In each of a toy walker's two leg cases, this gear takes up to 67 mN m from a steel hexagon shaft, 2.5 mm across flats, and turns two 20-tooth crank gears of module 1 at 0.8 of the shaft's speed. Their axes lie level with the shaft, 18 mm to either side, and each has a tooth in line with its crank pins when these are level. The case's plates are translucent and stand 6 mm apart, with 6.2 mm bearing holes that reach 5.6 mm from the middle plane. A child slides the case onto the shaft and must see that both cases are set alike; 200,000 gears are needed a year.

Sixteen teeth of module 1 follow from the ratio and the 18 mm centres. The tooth force at stall is 67 / 8 = 8.4 N, about 5 MPa on teeth 5.4 mm wide, so ABS is strong enough.

The 6 mm hubs run straight in the plates' holes. They reach 5.6 mm each way, so the hexagon bore is 11.2 mm long. It is 2.6 mm across flats in the middle and widens to 2.7 at the mouths, so the shaft drives it near the middle, not over the whole length. That is loose enough to slide on by hand, and the flats keep the timing.

The crank gears show a tooth toward the shaft when their pins are level, so this gear needs gaps there. Two raised arrows point at opposite gaps and lie on corners of the hexagon. Level arrows alone don't prove the timing: they come level at every half turn, but the crank gears then turn only 0.8 x 180 = 144°, so the crank pins are level with them only every fifth time. The legs are in step when, in both cases, arrows and crank pins are level and the pins on the case's outer face lie toward the shaft.

Both faces are alike, so the gear cannot go in the wrong way round. They are dished to a 1.6 mm web with cross ribs.

The part in build123d (millimetres):

```python
"""Centre gear. Its hubs run in the plates; the hexagon bore slides onto the cross shaft and keeps the timing.

Two arrows lie on the hexagon's corners and point at tooth gaps. The case is timed when each points at a crank socket."""

import math
from build123d import *

DRAFT, FIT_DRAFT = 1, 0.6  # degrees: on teeth, dish, ribs and arrows; on hubs and bore
PLAY = 0.2  # running clearance, on a diameter or between two faces
LEAD_IN = 0.3
EDGE_R = 0.5
PAD_TOP = 5.6
CASE_MODULE = 1
CENTRE_TEETH = 16
CASE_GEAR_W = 5.4
GEAR_WEB = 1.6
CENTRE_HUB_D = 6
CENTRE_DISH_D = 11
ARROW_W = 3  # the centre gear's two timing arrows
RIB_T = 1.4
SHAFT_AF = 2.5
BASE = (Align.CENTER, Align.CENTER, Align.MIN)


def polar(radius, angle):
    return radius * math.cos(angle), radius * math.sin(angle)


def lean(height, angle=DRAFT):
    """How far a drafted wall leans over this height."""
    return height * math.tan(math.radians(angle))


def drafted(diameter, height, angle=DRAFT):
    """Foot radius, top radius and height of a boss with draft."""
    return diameter / 2, diameter / 2 - lean(height, angle), height


def core_hole(diameter, depth):
    """What a drafted core pin takes away below z = 0."""
    with BuildPart() as bore:
        Cone(*drafted(diameter, depth), align=BASE, rotation=(180, 0, 0))
    return bore.part


def half_tooth(module, teeth, shift, radius):
    """Half the angle that a 20 degree involute tooth spans at this radius."""
    rack = math.radians(20)
    roll = math.acos(min(1, module * teeth / 2 * math.cos(rack) / radius))
    return (math.pi / 2 + 2 * shift * math.tan(rack)) / teeth + math.tan(rack) - rack - math.tan(roll) + roll


def gear_outline(module, teeth, shift=0, tip=None, gap_first=False, depth=1.25):
    """Involute spur gear with a tooth, or a gap, on +x. Roots are round, depth modules down; each tooth is 0.12 module thin, for backlash."""
    pitch = module * teeth / 2
    root, tip = pitch + module * (shift - depth), tip or pitch + module * (1 + shift)
    foot = max(pitch * math.cos(math.radians(20)), root + 0.45 * module)
    radii = (root + 0.25 * module, foot, (foot + tip) / 2, tip)
    halves = [half_tooth(module, teeth, shift, r) - 0.06 * module / pitch for r in radii]
    up, down = ([polar(r, side * h) for r, h in zip(radii, halves)] for side in (-1, 1))
    with BuildLine() as tooth:
        Line(up[0], up[1])
        ThreePointArc(*up[1:])
        Line(up[3], down[3])
        ThreePointArc(*down[:0:-1])
        Line(down[1], down[0])
        ThreePointArc(down[0], polar(root, math.pi / teeth), polar(radii[0], 2 * math.pi / teeth - halves[0]))
    with BuildSketch() as outline:
        make_face([edge.rotate(Axis.Z, (k + gap_first / 2) * 360 / teeth) for k in range(teeth) for edge in tooth.edges()])
    return outline.sketch


def hexagon(across_flats):
    with BuildSketch() as section:
        RegularPolygon(across_flats / 2, 6, major_radius=False)
    return section.sketch


with BuildPart() as gear:
    extrude(gear_outline(CASE_MODULE, CENTRE_TEETH, gap_first=True), CASE_GEAR_W / 2, taper=DRAFT)
    with Locations((0, 0, CASE_GEAR_W / 2)):
        add(core_hole(CENTRE_DISH_D, (CASE_GEAR_W - GEAR_WEB) / 2), mode=Mode.SUBTRACT)
    with BuildSketch():
        for angle in (0, 90):
            Rectangle(CENTRE_DISH_D + 1, RIB_T, rotation=angle)
    extrude(amount=CASE_GEAR_W / 2 - EDGE_R, taper=DRAFT)
    with BuildSketch():
        tail, tip = CENTRE_HUB_D / 2 - EDGE_R, CENTRE_DISH_D / 2 + EDGE_R
        Polygon((tip, 0), (tail, ARROW_W / 2), (-tail, ARROW_W / 2), (-tip, 0), (-tail, -ARROW_W / 2), (tail, -ARROW_W / 2), align=None)
    extrude(amount=CASE_GEAR_W / 2 - PLAY / 2, taper=DRAFT)
    Cone(*drafted(CENTRE_HUB_D, PAD_TOP, FIT_DRAFT), align=BASE)
    chamfer(gear.edges().group_by(Axis.Z)[-1], LEAD_IN)
    extrude(hexagon(SHAFT_AF + PLAY / 2 + 2 * lean(PAD_TOP, FIT_DRAFT)).moved(Location((0, 0, PAD_TOP), (180, 0, 0))), PAD_TOP, taper=FIT_DRAFT, mode=Mode.SUBTRACT)
    mirror(about=Plane.XY)

result = gear.part
```
